This piece joins a servo motor to the rear of an inline gearbox and encloses the coupling between them. Stations run from the motor face, z = 0.

1. Motor: 130 mm square flange, 110 mm pilot up to 8 mm long, four M8 screws on a 145 mm circle, on the diagonals.
2. Gearbox joint at z = 50: a 115 mm round body with a nose 71.95 mm across and 6 mm long. It has four M6 threads on an 84 mm circle, on the diagonals, needing 12 mm of engagement from 45 mm screws, and a 6.07 mm hole at x = -42 for a 6 mm dowel, which is pressed 8 mm deep into this piece and slides in the gearbox.
3. The coupling is 48 mm across, and its screw head swings to about 50.
4. A 5 mm hex key must reach that screw along y, from the -y side, at x = 16.5, z = 31. A soft plug, 8 mm long for a 10 mm hole, closes the way in and needs a stop.
5. Motor reaction is 7.2 Nm at most. Keep within the motor's square.
6. Light weight matters; 1,500 a year.

The loads are small, so weight and true pilots decide. I use 6061-T6, sawn from square bar and turned from both sides, then drilled and tapped.

The motor recess is 110.03 mm across and 10 deep. A 62 mm bore clears the swinging screw head by over 5 mm, and a 72 mm socket, 6.5 deep, takes the gearbox nose.

The square's corners are turned to 165 mm, leaving 6 mm outside the M8 threads. Behind them the back is turned to a sphere of 110 mm radius that runs down to the 115 mm body. It takes off metal but still leaves about 38 mm at the M8 circle, where the drilled holes go 27 deep.

The M6 heads sit in counterbores at z = 17, so 33 mm of each 45 mm screw is in the adapter and 12 in the thread. The key's hole is 10 mm wide for 8 mm, then 8 mm, which gives the plug its step.

CAD program (CadQuery, mm):

```python
"""Motor adapter."""

import math
import cadquery as cq

BODY_D = 115
FLANGE = 130
CORNER_D = 165
BACK_R = 110  # the adapter's back is a sphere
BACK_FILLET = 1
ADAPTER_L = 50
ACCESS_D, ACCESS_MOUTH_D = 10, 12
X_CLAMP_SCREW, CLAMP_SCREW_OFFSET = 31, 16.5
EDGE = 0.5
SMALL_EDGE = 0.3
PITCH = {5: 0.8, 6: 1, 8: 1.25, 10: 1.5}  # ISO metric coarse
TAP_DRILL = {5: 4.2, 6: 5, 8: 6.8, 10: 8.5}
CLEARANCE = {5: 5.5, 6: 6.6}
COUNTERBORE = {5: 9, 6: 11}
DRILL_POINT = 140
TAP_RUN_OUT = 3  # pitches of drilled hole under a thread
MOTOR_PILOT_D, MOTOR_PILOT_DEPTH = 110 + 0.03, 10  # the middle of 110 G7, for a 130 frame servo motor
MOTOR_PCD, MOTOR_M, MOTOR_THREAD_L = 145, 8, 22
DIAGONAL = 45
ADAPTER_SPIGOT_D = 72
ADAPTER_SOCKET_DEPTH = 6.5
ADAPTER_M = 6
ADAPTER_PCD = 84
X_ADAPTER_SCREW = 17
DOWEL_REAM_DEPTH, DOWEL_DRILL_DEPTH, DOWEL_DRILL_D = 8.5, 9.5, 5.8
DOWEL_TIGHT_D = 5.98
PLUG_L, ACCESS_THROUGH_D = 8, 8
BEARING_D = 62


def polar(radius, degrees):
    return radius * math.cos(math.radians(degrees)), radius * math.sin(math.radians(degrees))


def bolt_circle(diameter, count, start=0):
    return [polar(diameter / 2, start + 360 * k / count) for k in range(count)]


def chamfered(corners):
    """(diameter, z) corners; a third number is the chamfer at that corner."""
    points = []
    for k, (d, z, *size) in enumerate(corners):
        if not size:
            points.append((d, z))
            continue
        for other in (corners[k - 1], corners[(k + 1) % len(corners)]):
            share = size[0] / math.hypot((other[0] - d) / 2, other[1] - z)
            points.append((d + (other[0] - d) * share, z + (other[1] - z) * share))
    return points


def turned(corners):
    """A turned piece, revolved about Z from its half section."""
    points = [(d / 2, z) for d, z in chamfered(corners)]
    return cq.Workplane("XZ").polyline(points).close().revolve(360, (0, 0, 0), (0, 1, 0))


def arc_middle(centre, radius, start, end):
    """The point halfway along the short arc from start to end."""
    x = (start[0] + end[0]) / 2 - centre[0]
    z = (start[1] + end[1]) / 2 - centre[1]
    scale = radius / math.hypot(x, z)
    return centre[0] + x * scale, centre[1] + z * scale


def point_length(d):
    return d / 2 / math.tan(math.radians(DRILL_POINT / 2))


def drilled_depth(m, length):
    return length + TAP_RUN_OUT * PITCH[m]


def blind_hole(d, depth, drill_d, drill_depth, edge):
    """A tapped or reamed hole with its chamfer and drill point, going down from z = 0."""
    return turned([(0, 0), (d + 2 * edge, 0), (d, -edge), (d, -depth), (drill_d, -depth), (drill_d, -drill_depth), (0, -drill_depth - point_length(drill_d))])


def tapped_hole(m, length):
    return blind_hole(m, length, TAP_DRILL[m], drilled_depth(m, length), SMALL_EDGE)


def dowel_hole(d):
    return blind_hole(d, DOWEL_REAM_DEPTH, DOWEL_DRILL_D, DOWEL_DRILL_DEPTH, SMALL_EDGE)


ADAPTER_HOLES = bolt_circle(ADAPTER_PCD, 4, DIAGONAL)
ADAPTER_DOWEL = polar(ADAPTER_PCD / 2, 180)
MOTOR_HOLES = bolt_circle(MOTOR_PCD, 4, DIAGONAL)
FILLET_CENTRE = (BODY_D / 2 + BACK_FILLET, ADAPTER_L)
BACK_CENTRE = FILLET_CENTRE[1] - math.sqrt((BACK_R + BACK_FILLET) ** 2 - FILLET_CENTRE[0] ** 2)
BACK_START = (CORNER_D / 2, BACK_CENTRE + math.sqrt(BACK_R ** 2 - (CORNER_D / 2) ** 2))
BACK_END = (FILLET_CENTRE[0] * BACK_R / (BACK_R + BACK_FILLET), BACK_CENTRE + (FILLET_CENTRE[1] - BACK_CENTRE) * BACK_R / (BACK_R + BACK_FILLET))

socket = ADAPTER_L - ADAPTER_SOCKET_DEPTH
body_top = (BODY_D / 2, ADAPTER_L)
adapter = (
    cq.Workplane("XZ")
    .moveTo(*body_top)
    .lineTo(0, ADAPTER_L)
    .lineTo(0, 0)
    .lineTo(CORNER_D / 2, 0)
    .lineTo(*BACK_START)
    .threePointArc(arc_middle((0, BACK_CENTRE), BACK_R, BACK_START, BACK_END), BACK_END)
    .threePointArc(arc_middle(FILLET_CENTRE, BACK_FILLET, BACK_END, body_top), body_top)
    .close()
    .revolve(360, (0, 0, 0), (0, 1, 0))
    .intersect(cq.Workplane("XY").box(FLANGE, FLANGE, ADAPTER_L, centered=(True, True, False)))
    .faces("<Z")
    .edges()
    .chamfer(EDGE)
)

# Motor recess, room for the clamp, and the socket for the rear housing
adapter = adapter.cut(
    turned([(0, 0), (MOTOR_PILOT_D + 2 * EDGE, 0), (MOTOR_PILOT_D, EDGE), (MOTOR_PILOT_D, MOTOR_PILOT_DEPTH),
            (BEARING_D, MOTOR_PILOT_DEPTH, EDGE), (BEARING_D, socket), (ADAPTER_SPIGOT_D, socket),
            (ADAPTER_SPIGOT_D, ADAPTER_L - EDGE), (ADAPTER_SPIGOT_D + 2 * EDGE, ADAPTER_L), (0, ADAPTER_L)])
)
motor_hole = tapped_hole(MOTOR_M, MOTOR_THREAD_L).rotate((0, 0, 0), (1, 0, 0), 180)
for x, y in MOTOR_HOLES:
    adapter = adapter.cut(motor_hole.translate((x, y, 0)))
adapter = (
    adapter.copyWorkplane(cq.Workplane(cq.Plane((0, 0, MOTOR_PILOT_DEPTH), (1, 0, 0), (0, 0, -1))))
    .pushPoints(ADAPTER_HOLES)
    .cboreHole(CLEARANCE[ADAPTER_M], COUNTERBORE[ADAPTER_M], X_ADAPTER_SCREW - MOTOR_PILOT_DEPTH)
)
adapter = adapter.cut(dowel_hole(DOWEL_TIGHT_D).translate((*ADAPTER_DOWEL, ADAPTER_L)))

# Access to the clamp screw, with a step that the plug stops on
access = cq.Workplane("XZ", origin=(CLAMP_SCREW_OFFSET, -FLANGE / 2, X_CLAMP_SCREW))
adapter = (
    adapter.copyWorkplane(access)
    .cskHole(ACCESS_D, ACCESS_MOUTH_D, 90, PLUG_L)
    .copyWorkplane(access)
    .hole(ACCESS_THROUGH_D, FLANGE / 2)
)

result = adapter
```
